- Holds the 48 gripping heads of a bottle gripper in their pattern.
- Datum: centre of the plate; y is the long way.
- Heads: four by twelve at 90 mm centres. Each hangs in a brass guide with an M22 × 1.5 neck, 15 mm long, which must stand square. Over the neck a 28 mm collar bears on the plate's top face.
- Above: eight posts of 20 mm diameter at x = ±190, y = ±200 and ±410, each drawn up by an M8 screw from below.
- Also above: eight M8 flange bolts at x = ±190, y = ±35 and ±105, with 18 mm heads. They go in and out from below with the plate in place.
- Load: each head pushes up with as much as 60 N, or hangs with a bottle of 1.6 kg.
- It counts against the robot's payload. 200 a year; splashes.

All heads pushing at once give 48 × 60 = 2.9 kN between two rows of posts 380 mm apart. Across the holes that makes only about 5 MPa, and the middle lifts by some 0.1 mm. Bending doesn't set the thickness; the guides' necks do. At 15 mm the full thread engages and draws the guide's collar down on the plate's top face. The thread has play, so it is this face that keeps each guide square; it must be free of burrs round the holes.

6061 holds these threads and weighs a third of steel. The plate is flat with simple holes, so it is laser-cut to 410 × 1,070 mm with 20 mm corners; the threads are then drilled and tapped in a jig, which keeps the 90 mm pitch.

The posts' middles lie 15 mm from the long edges. Eight 20 mm holes pass the flange bolts and their socket, so the gripper comes off without being taken apart.

The model, in CadQuery:

```python
"""Head plate."""

import cadquery as cq

CLEAR = {3: 3.4, 4: 4.5, 5: 5.5, 6: 6.6, 8: 9, 10: 11, 12: 13.5, 16: 17.5, 20: 22, 24: 25}
HEAD_PITCH, HEAD_ROWS, HEAD_COLUMNS = 90, 4, 12
PLATE_THICK = 15
HEAD_PLATE = (410, 1070)
RAIL_PITCH = 380
POSTS = [(sx * RAIL_PITCH / 2, y) for sx in (-1, 1) for y in (-410, -200, 200, 410)]
ADAPTER_SCREWS = [(sx * RAIL_PITCH / 2, y) for sx in (-1, 1) for y in (-105, -35, 35, 105)]
DRIVER_HOLE = 20
GUIDE_SEAT = 22

plate = (
    cq.Workplane("XY")
    .rect(*HEAD_PLATE)
    .extrude(PLATE_THICK)
    .edges("|Z")
    .fillet(20)
)

# guides
plate = (
    plate.faces(">Z")
    .workplane(origin=(0, 0, PLATE_THICK))
    .rarray(HEAD_PITCH, HEAD_PITCH, HEAD_ROWS, HEAD_COLUMNS)
    .hole(GUIDE_SEAT)
)

# posts
plate = (
    plate.faces(">Z")
    .workplane(origin=(0, 0, PLATE_THICK))
    .pushPoints(POSTS)
    .hole(CLEAR[8])
)

# driver holes
plate = (
    plate.faces(">Z")
    .workplane(origin=(0, 0, PLATE_THICK))
    .pushPoints(ADAPTER_SCREWS)
    .hole(DRIVER_HOLE)
)

result = plate
```
